In a water-filled pump motor, a graphite ring takes the rotor's forward pull against a fixed bearing. We need the part between ring and rotor. It must turn the ring with the shaft and let it lie flat on the bearing. Distances count backward from the bearing's face.

1. Ring: 22 mm across, 12.5 mm bore, from 0 to 4 mm. Grooves 0.6 mm deep in its front must stay open.
2. Shaft: 11.96 mm.
3. Rotor: a flat end at 9.1 mm, from which a 15 mm sleeve stands forward to 7 mm.
4. A fixed plate round the bearing reaches back to 0.5 mm. Its water holes begin 15.5 mm from the axis and must stay open.
5. Pull: about 80 N at 3,300 rpm. The impeller touches once the rotor moves 0.85 mm forward.
6. Hot water, 2 to 110 °C, for ten seasons.
7. Production is 100,000 a year.

A rigid holder would force the ring to follow any tilt of the rotor. Rubber gives way, so the ring can settle flat on the bearing, and it grips without a key. EPDM stands hot water and is compression moulded.

The bore is 11.2 mm and stretches by 0.76 mm over the shaft. The cup is 21.2 mm and stretches by 0.8 mm over the ring. It holds the ring's rear 2.5 mm, which leaves 1.5 mm free in front: the grooves stay open and the rubber clears the plate.

Most of the pull passes through the back, which bears on the rotor's flat end between 16.4 and 24 mm diameter. That is 241 mm², or at most 80 / 241 = 0.33 MPa. I estimate that it yields 0.2 mm of the 0.85 mm allowed, still to be tested. A recess makes room for the sleeve.

The 26 mm rim grows to about 26.7 mm when the cup is stretched over the ring, and stays about 2.1 mm inside the water holes.

The part in FreeCAD (millimetres):

```python
"""Thrust carrier. Rubber, stretched over both the shaft and the carbon ring; its back bears on the rotor's flat end, round the sleeve.

z = 0 is the ring's back, 4 mm behind the bearing's face, and z runs backward.
The _Y places count along the pump's shaft, where the bearing's face is at THRUST_Y.
"""

import FreeCAD as App
import Part
from FreeCAD import Vector

SHAFT_D = 12
BEARING_D = 22
BEARING_L = 14
FRONT_BEARING_Y = 39
THRUST_Y = FRONT_BEARING_Y + BEARING_L
THRUST_T = 4
CARRIER_D = 26
CARRIER_T = 3
SLEEVE_D = 15
CORE_Y = 65
END_RING = 2.5
CLAD_T = 0.4


def turned(*corners):
    """An outline of (radius, height) revolved about the Z axis."""
    points = [Vector(r, 0, z) for r, z in corners]
    face = Part.Face(Part.makePolygon(points + points[:1]))
    return face.revolve(Vector(0, 0, 0), Vector(0, 0, 1), 360)


bore, cup, rim = SHAFT_D / 2 - 0.4, BEARING_D / 2 - 0.4, CARRIER_D / 2
back = CORE_Y - END_RING - CLAD_T - THRUST_Y - THRUST_T

body = turned((bore, 0), (cup, 0), (cup, -2.5), (rim, -2.5), (rim, back), (SLEEVE_D / 2 + 0.7, back),
              (SLEEVE_D / 2 + 0.2, CARRIER_T), (bore, CARRIER_T))

# Round the outer edge of the back
back_edge = [e for e in body.Edges
             if isinstance(e.Curve, Part.Circle)
             and abs(e.Curve.Radius - rim) < 1e-5
             and abs(e.Curve.Center.z - back) < 1e-5]
result = body.makeFillet(1, back_edge)
Part.show(result)
```
